Two gears of a steering servo turn independently on one fixed pin. Heights are from the floor of the pin's lower seat.

Brass bushes with 1.975 mm bores hold the pin from 0 to 1.2 and from 9.8 to 11.0. Above the upper one a clearance hole ends at 12.3. The lower gear has a 2.0 mm reamed bore from 1.25 to 4.35. The upper gear has a 3.0 mm ground bore from 4.4 to 9.6, and its looseness is felt directly in the steering, so keep its play near 0.025. At stall the upper gear pushes sideways with 130 N at 5.8 and 64 N at 8.5, both the same way. The gears run greased at up to 2,970 and 183 rpm. 20,000 a year; the pin goes in from above.

Two bores of different size ask for a stepped pin: 1.97 mm at the ends and a barrel of 2.975 mm from 4.5 to 9.5. The barrel gives the upper gear its 0.025 mm of play, and the lower gear gets 0.03.

The weak section is the thin end just under the barrel. The lower bush carries about 73 N there, and 73 x 3.9 mm on a 1.97 mm pin is some 380 MPa. Hardened bearing steel takes that and gives the gears a hard track. So I turn both ends down from drawn 100Cr6 bar, harden to 60 HRC, and grind ends and barrel.

The length is 12 mm in a 12.3 mm space, so closing the case never squeezes the pin. Chamfers of 0.2 mm lead it into the gear and the bushes. It needs no fixing of its own, since the barrel can't pass either bush.

CAD program (build123d, mm):

```python
"""Centre pin."""

from build123d import *

PIN_D = 2
CENTRE_PIN_L = 12
PIN_PLAY = 0.03
PIN_CHAMFER = 0.2
GEAR_PIN_D = PIN_D - PIN_PLAY  # runs greased in the lower gear's reamed bore, which is hardened afterwards
THIRD_BORE, BARREL_PLAY, BARREL_Z, BARREL_L = 3, 0.025, 19.7, 5
BARREL_D = THIRD_BORE - BARREL_PLAY
LOWER_BUSH_Z = 15.2
UP = (Align.CENTER, Align.CENTER, Align.MIN)

with BuildPart() as pin:
    Cylinder(GEAR_PIN_D / 2, CENTRE_PIN_L, align=UP)
    chamfer(pin.edges().filter_by(GeomType.CIRCLE), PIN_CHAMFER)
    with Locations((0, 0, BARREL_Z - LOWER_BUSH_Z)):
        Cylinder(BARREL_D / 2, BARREL_L, align=UP)
    chamfer(pin.edges().filter_by(GeomType.CIRCLE).group_by(SortBy.RADIUS)[-1], PIN_CHAMFER)

result = pin.part
```
